- Keeps a bronze sea water strainer from touching the aluminium shelf it stands on, so that the shelf does not corrode.
- The strainer's foot is 124 × 124 with corners of 6. Four M6 screws on a 100 × 100 square pass through it into tapped holes in the shelf.
- The foot's own holes have insulating sleeves that end above this part.
- The strainer is 235 high and weighs 2.4 kg, plus water and hoses. The screws must stay tight.
- Engine room: warm, damp, with salt drips and some diesel.
- 12 a year.

The job is a gap that does not conduct and hardly creeps. Rubber would insulate, but it would relax under the screws and let a tall strainer rock. Acetal takes up little water, stands diesel and stays hard, so I cut the pad from 2 mm sheet.

It has the full outline of the foot. A smaller pad would leave a crevice under the bronze edge where salt water sits and bridges the two metals. The four holes are 6.6, enough for an M6 screw. They are smaller than the sleeved holes above, so the sleeves cannot slip down through the pad. A film of salt water over the 2 mm edge can still carry a little current, so the shelf wants rinsing when the strainer is serviced.

The model, in OpenSCAD:

```openscad
// Strainer pad.

$fn = 96;

hole = 6.6;
margin = 12;
thickness = 2;
feet_pitch = 100;
eps = 0.01;

// Corners of a rectangle round the origin.
function grid(dx, dy) = [for (i = [-1, 1], j = [-1, 1]) [i * dx / 2, j * dy / 2]];

module rectangle_rounded(size, r) {
    offset(r = r)
        square([size.x - 2 * r, size.y - 2 * r], center = true);
}

module holes(diameter, points) {
    for (p = points)
        translate([p.x, p.y, -eps])
            cylinder(d = diameter, h = thickness + 2 * eps);
}

side = feet_pitch + 2 * margin;

difference() {
    linear_extrude(height = thickness)
        rectangle_rounded([side, side], margin / 2);
    holes(hole, grid(feet_pitch, feet_pitch));
}
```
